A 32 mm piston rod needs a guide in the front cover of an 80 mm bore hydraulic cylinder. The rod is hard chromed, 31.96 mm over the chrome, and slides at up to 100 mm/s in VG32 oil, since the rod seal sits outside the guide.

The cover is aluminium. Its seat is 36.00 mm in diameter and 30.2 mm deep, open towards the oil and closed by a step at the outer end. With 18 kg hung on the extended rod the guide carries about 730 N sideways. The cylinder works at 0 to 50 °C. The guide must stay put without any other fixing. We make 500 cylinders a year, with one guide in each.

Phosphor bronze runs well on chrome in oil. Over 32 × 30 mm the 730 N make only 0.76 MPa, so a plain sleeve that fills the seat's length is enough.

The outside is ground to 36.08 mm, an interference of 0.08. Aluminium grows more than bronze, but over 30 °C that frees only about 0.006 mm, so the press fit holds.

Pressing closes the bore by about 0.8 of the interference, 0.064 mm. It is therefore turned to 32.06 and ends near 32.00, which leaves 0.04 mm of play in diameter with no reaming after assembly. A lead of 0.3 mm over 1 mm starts the sleeve in its seat. It is turned from bar and parted off before grinding.

CAD program (build123d, mm):

```python
"""Bush 32."""

import math
from collections import namedtuple
from types import SimpleNamespace as Sizes
from build123d import *

Thread = namedtuple("Thread", "d pitch")
Port = namedtuple("Port", "name thread drill spot")
Bush = namedtuple("Bush", "d length press")
EDGE = 0.5
CLOSING = 0.8  # the share of a bush's interference by which its bore closes as it is pressed in
DRILL_POINT = 118
G_3_8 = Port("G3/8", Thread(16.662, 1.337), 15, 24.5)
BUSH = {16: Bush(18, 15, 0.05), 18: Bush(20, 15, 0.05), 32: Bush(36, 30, 0.08)}  # by rod; ground, in a reamed seat (32: bored)
LARGE_STEM = Thread(20, 1.5)
A = Sizes(name="A", bore=80, rod=32, stroke=100, bar=35, speed=100, spot=(420, 849), height=51.5, yaw=3,
          tip=16, end=Thread(20, 2.5), threaded=25, flats=27, scraper=42, piston=44, wear=12, stem=LARGE_STEM, cushion=None, cord=3,
          length=245, bolts=40, side=47, ridge=(31, 35, 59.5), rib=(7, 3), slot_x=23.5, port=G_3_8, ports=((0, 49), (0, 203)),
          front_stop=54, flange=8, boss=48, pocket=(38, 28), relief=(44, 54), switches=(63, 165))
Step = namedtuple("Step", "d end first last", defaults=(EDGE, EDGE))  # a diameter, where it ends, the chamfers of its two edges
Turned = namedtuple("Turned", "start outer inner grooves recesses male female", defaults=((),) * 5)


def point(d):
    return d / 2 / math.tan(math.radians(DRILL_POINT / 2))


def corners(start, steps, bore=False):
    """The (diameter, z) corners of a stepped outline, with its outside edges chamfered."""
    way, points = (1 if bore else -1), []
    for k, step in enumerate(steps):
        for z, inward, chamfer_size, beside in ((start, 1, step.first, k - 1), (step.end, -1, step.last, k + 1)):
            room = way * (steps[beside].d - step.d) / 2 if 0 <= beside < len(steps) else math.inf
            across, along = chamfer_size if isinstance(chamfer_size, tuple) else (chamfer_size, chamfer_size)
            if step.d and room > 0 and across:
                cut = min(across, room)
                points += [(step.d + 2 * way * cut, z), (step.d, z + inward * along * cut / across)][::inward]
            else:
                points.append((step.d, z))
        start = step.end
    return [p for p, q in zip(points, [None] + points) if q is None or math.dist(p, q) > 1e-6]


def half_section(points, cuts=()):
    """A face in the XZ plane from (diameter, z) corners, less rectangles (d0, d1, z0, z1)."""
    with BuildSketch(Plane.XZ) as sketch:
        with BuildLine():
            Polyline(*[(d / 2, z) for d, z in points], close=True)
        make_face()
        for d0, d1, z0, z1 in cuts:
            with Locations((d0 / 2, z0)):
                Rectangle((d1 - d0) / 2, z1 - z0, align=Align.MIN, mode=Mode.SUBTRACT)
    return sketch.sketch


def section(turned):
    """The half section of a turned piece, with its grooves."""
    outer = corners(turned.start, turned.outer)
    inner = corners(turned.start, turned.inner or [Step(0, turned.outer[-1].end)], bore=True)
    widest = max(d for d, z in outer) + 1
    return half_section(outer + inner[::-1], [(g.d, widest, g.start, g.end) for g in turned.grooves] + [(0, *g) for g in turned.recesses])


def hole_section(hole):
    """The half section of a drilled hole, in its place."""
    mouth = hole.thread.d if hole.thread else hole.d
    points = [(0, 0), (hole.sink, 0), (mouth, (hole.sink - mouth) / 2)] if hole.sink else [(0, 0), (mouth, 0)]
    if hole.thread:
        points += [(mouth, hole.tapped)] + [(hole.d, hole.tapped)] * (hole.tapped < hole.depth)
    if hole.tapped < hole.depth:
        points.append((hole.d, hole.depth))
    points.append((0, hole.depth + (0 if hole.flat else point(hole.d))))
    return Plane(hole.at, z_dir=hole.along).location * half_section(points)


def bush_turned(rod_d):
    """As it is before pressing, which closes its bore to the rod's size"""
    b = BUSH[rod_d]
    return Turned(0, [Step(b.d + b.press, b.length, (0.3, 1), 0.2)], [Step(round(rod_d + CLOSING * b.press, 2), b.length, 0.2, 0.2)])


turned = bush_turned(A.rod)
holes = ()

with BuildPart() as piece:
    revolve(section(turned), Axis.Z)
    for hole in holes:
        revolve(hole_section(hole), Axis(hole.at, hole.along), mode=Mode.SUBTRACT)

result = piece.part
```
